Everything that opens the breaker does so by turning one trip shaft, 10 in diameter. Design the flap on it that they all push.

Measure from the shaft's axis and the mechanism's middle. The shaft has a flat 4 in front of its axis, 62 long, with M3 threads 16 to each side. Three release rods push forward from behind, 15 above the axis: in the middle and 26 to each side. The strongest gives 34 N. The open button pushes backward with 15 N, 26 to the left and 21.6 below. An interlock finger, 35 to the left and 11.5 behind the axis, has its top 6 above it and rises up to 8. A return spring of 0.7 wire hooks on 33.5 to the left and 15 below.

The flap turns up to 35°. Two latch blades, 14.4 wide together, swing forward through the middle; their tips run on a radius of 68 about a shaft 2.4 behind the axis and 68.3 below it. The side plates stand 39 from the middle. 2,000 a year, indoors.

Five pushes and a spring reach the shaft from different sides, and a single piece of sheet can meet them all. I laser-cut it from 2 mm DC01, with one bend, and zinc plate it.

The main face is 60 wide and rises 20 above the axis, so all three release rods land on it. At the left a finger 8 wide runs down to 27 below for the button. There 15 N on a lever of 16.6 gives 15 x 16.6 / (8 x 2² / 6) = 47 MPa, which mild sheet bears easily. Pushes above from behind and below from the front turn the shaft the same way.

A wing is bent back at the left, with its lower edge 6 above the axis, where the interlock's finger lifts it. A small tab with two nicks holds the spring's hook in place and ends 1 short of the side plate.

The middle is cut away, 20 wide and up to 3.5 above the axis, so that the latch blades swing through. With the flap turned 35°, the front of that edge dips 0.6 below the axis and still clears their tips by 0.3. Two 3.4 holes take the M3 screws.

The part in OpenSCAD (millimetres):

```openscad
// Trip flap. Screwed to the trip shaft: three releases push its upper edge, the button its finger, and the spring hooks on its tab.
// Its rear face lies on z = 0, 4 in front of the shaft's axis; x = 0 is the mechanism's middle, y points up from the axis and z to the front.

$fn = 96;

SIDES = [-1, 1];
CLEAR_3 = 3.4;
FLAP_T = 2;
FLAP_W = 30;
FLAP_SCREWS_X = [-16, 16];
WING_X = -35;  // on the flap; the interlock rod's finger lifts it
WING_RISE = [6, 12];
WING_L = 24;
BUTTON_X = 26;
SHAFT_SPRING_X = 33.5;

hook = -15;
finger = 4 - BUTTON_X;
eps = 0.1;

// The points of an outline through corners [u, v, radius].
function outline(points) = [
    for (i = [0 : len(points) - 1])
        let (n = len(points), here = points[i])
        each corner(points[(i + n - 1) % n], here, points[(i + 1) % n], here[2])
];

function xy(p) = [p[0], p[1]];

function corner(before, here, after, radius) =
    radius == 0 ? [xy(here)] :
    let (
        at = xy(here),
        a = (xy(before) - at) / norm(xy(before) - at),
        b = (xy(after) - at) / norm(xy(after) - at),
        half = acos(a * b) / 2,
        run = radius / tan(half),
        centre = at + (a + b) / norm(a + b) * radius / sin(half),
        from = at + a * run - centre,
        to = at + b * run - centre,
        start = atan2(from[1], from[0]),
        sweep = (atan2(to[1], to[0]) - start + 540) % 360 - 180,
        steps = ceil($fn * abs(sweep) / 360)
    )
    [for (k = [0 : steps]) centre + radius * [cos(start + sweep * k / steps), sin(start + sweep * k / steps)]];

module rect(u0, u1, v0, v1, radius) {
    polygon(outline([[u0, v0, radius], [u1, v0, radius], [u1, v1, radius], [u0, v1, radius]]));
}

module plate() {
    linear_extrude(FLAP_T)
        difference() {
            union() {
                polygon(outline([
                    [-FLAP_W, -27, 2], [finger, -27, 2], [finger, -5, 2], [-10, -5, 2], [-10, 3.5, 1],
                    [10, 3.5, 1], [10, -5, 2], [FLAP_W, -5, 2], [FLAP_W, 20, 2], [-FLAP_W, 20, 2]
                ]));
                rect(-38, 1 - FLAP_W, hook - 1.8, hook + 1.8, 1);
            }
            for (s = SIDES)
                translate([-SHAFT_SPRING_X, hook + s * 2])
                    square(2, center = true);
            for (x = FLAP_SCREWS_X)
                translate([x, 0])
                    circle(d = CLEAR_3);
        }
}

// A bent strip; the inside radius is its thickness.
module wing() {
    inside = WING_X + FLAP_T / 2;
    outside = WING_X - FLAP_T / 2;
    translate([0, WING_RISE[1], 0])
        rotate([90, 0, 0])
            linear_extrude(WING_RISE[1] - WING_RISE[0])
                polygon(outline([
                    [-FLAP_W + eps, 0, 0], [-FLAP_W + eps, FLAP_T, 0], [outside, FLAP_T, 2 * FLAP_T],
                    [outside, -WING_L, 0], [inside, -WING_L, 0], [inside, 0, FLAP_T]
                ]));
}

union() {
    plate();
    wing();
}
```
